- What it does: carries the welding current from the clamp on the lower arm to an upright bar beside the pivot.
- Datum: middle of the landing on the clamp's top. x runs to the rear, y outward, z up.
- Clamp: flat top, 30 mm long in x. It is water cooled.
- Bar: upright face at y = 15, from x = 28 to the rear and from z = 19 to 70. It is water cooled too.
- Pivot nut: axis at x = 90, z = 53, 35 mm across its corners. Under it, from y = -21.9 to -17.9, lies a steel washer 44 mm across, with a 1 mm bevel on its outer edge toward the nut. Both are at another potential; keep at least 5 mm away.
- Current: 6 kA lasting. No cooling of its own is planned.
- Clamp and bar belong to the same jaw, so nothing moves between them.
- Both joints must open for service.
- 150 a year.

Nothing moves between clamp and bar, so a solid link will do. I mill it from copper plate as one curved piece, which spares a joint that could heat up.

The section is 20 x 30 mm, or 10 A/mm² at 6 kA. Over about 100 mm that makes some 105 W. With both ends cooled, the middle runs only about 6 K warmer, so it needs no water way.

It rises from its foot, turns through a 30 mm outer radius and runs level at z = 31 along the bar. The foot reaches over the clamp's rear half to widen the contact. Two M8 screws come up through the clamp into it, and two M10 threads in the outer side draw the bar on. The upper rear corner is rounded to 14 mm; that leaves 7 mm to the pivot nut, but by itself only 4.3 mm to the washer under it, 0.7 mm too little. So the inner edge (at y = -15) has a 2 mm x 45° bevel, which opens the gap to 5.7 mm. The bevel runs from the rear end over the top and round the bend down to the foot, in one pass of the cutter, and takes only 2 of the section's 600 mm².

CAD program (build123d, mm):

```python
"""Lower conductor."""

from math import cos, radians, sin, tan
from build123d import *

HOLDER_M = 18
G18 = 9.73
G18_PITCH = 0.907
G18_DRILL = 8.8
G14, G14_PITCH, G14_DRILL = 13.16, 1.337, 11.8                            # ISO 228 G1/4
CLAMP_T = 30
LINK_W = 30
LINK_T = 20
LINK_FOOT = 11
LINK_AHEAD = 3
LINK_BOLT = 8
LOWER_LINK = (31, 0, 79)
SHUNT_BOLTS = (12, 36)
Y = Vector(0, 1, 0)
Z = Vector(0, 0, 1)
UNDER = (Align.CENTER, Align.CENTER, Align.MAX)
PITCH = {4: 0.7, 5: 0.8, 6: 1, 8: 1.25, 10: 1.5, 12: 1.75, HOLDER_M: 1.5, G18: G18_PITCH, G14: G14_PITCH}
CORE = {4: 3.3, 5: 4.2, 6: 5, 8: 6.8, 10: 8.5, 12: 10.2, HOLDER_M: 16.5, G18: G18_DRILL, G14: G14_DRILL}


def polar(r, angle, about=(0, 0)):
    return about[0] + r * cos(radians(angle)), about[1] + r * sin(radians(angle))


def across(y):
    """The plane at y, with x and z as its axes; it looks toward -y."""
    return Plane.XZ.offset(-y)


def outline(plane, *corners):
    """A polygon of corners (x, y) or (x, y, radius)."""
    with BuildSketch(plane) as sketch:
        Polygon(*[c[:2] for c in corners], align=None)
        for c in corners:
            if len(c) > 2:
                fillet(sketch.vertices().sort_by_distance((*c[:2], 0))[0], c[2])
    return sketch.sketch


def at(point, out=Z, x=None):
    return Plane(point, x_dir=x, z_dir=out).location


def holes(points, out, d, depth, lead=0, pointed=False):
    """Holes from points on a face that looks toward out; lead: the chamfer at the mouth; pointed: with the drill's point."""
    with Locations(*[at(p, out) for p in points]):
        Cylinder(d / 2, depth, align=UNDER, mode=Mode.SUBTRACT)
        if lead:
            Cone(d / 2, d / 2 + lead, lead, align=UNDER, mode=Mode.SUBTRACT)
        if pointed:
            with Locations((0, 0, -depth)):
                Cone(0, d / 2, d / 2 * tan(radians(20)), align=UNDER, mode=Mode.SUBTRACT)


def tapped(points, out, m, depth):
    """Blind threads, drilled three pitches deeper."""
    holes(points, out, m, depth)
    holes(points, out, CORE[m], depth + 3 * PITCH[m])


def leg_end(rise, slope, length):
    """The end of a conductor's leg; x runs along the leg."""
    return Pos(-LINK_AHEAD, 0, rise) * Rot(0, -slope, 0) * Pos(length, 0, 0)


def conductor(rise, slope, length, outer_r, inner_r, foot_r, end_r, wider=0):
    """It stands with its foot on z = 0."""
    t, mitre = LINK_T / 2, LINK_T / 2 * tan(radians(45 - slope / 2))
    front, rear, tip = -LINK_AHEAD - t, -LINK_AHEAD + t, polar(length, slope, (-LINK_AHEAD, rise))
    with BuildPart() as link:
        extrude(outline(across(LINK_W / 2), (front, 0), (CLAMP_T / 2, 0), (CLAMP_T / 2, LINK_FOOT), (rear, LINK_FOOT, foot_r), (rear, rise - mitre, inner_r),
                        polar(t, slope - 90, tip), (*polar(t, slope + 90, tip), end_r), (front, rise + mitre, outer_r)), LINK_W + wider, dir=-Y)
        tapped([(0, s * LINK_BOLT, 0) for s in (-1, 1)], -Z, 8, 13)
    return link.part


with BuildPart() as link:
    add(conductor(*LOWER_LINK, 30, 5, 4.5, 14))     # the round end keeps it 7 from the pivot's nut
    # the bevel keeps it 5.7 from the washer under that nut; it follows the outer edge from the round end to the foot
    corner = LOWER_LINK[2] - LINK_AHEAD, -LINK_W / 2, LOWER_LINK[0] + LINK_T / 2
    chamfer(link.edges().sort_by_distance(corner)[0], 2)
    tapped([(leg_end(*LOWER_LINK) * Pos(-x, LINK_W / 2, 0)).position for x in SHUNT_BOLTS], Y, 10, 21)

result = link.part
```
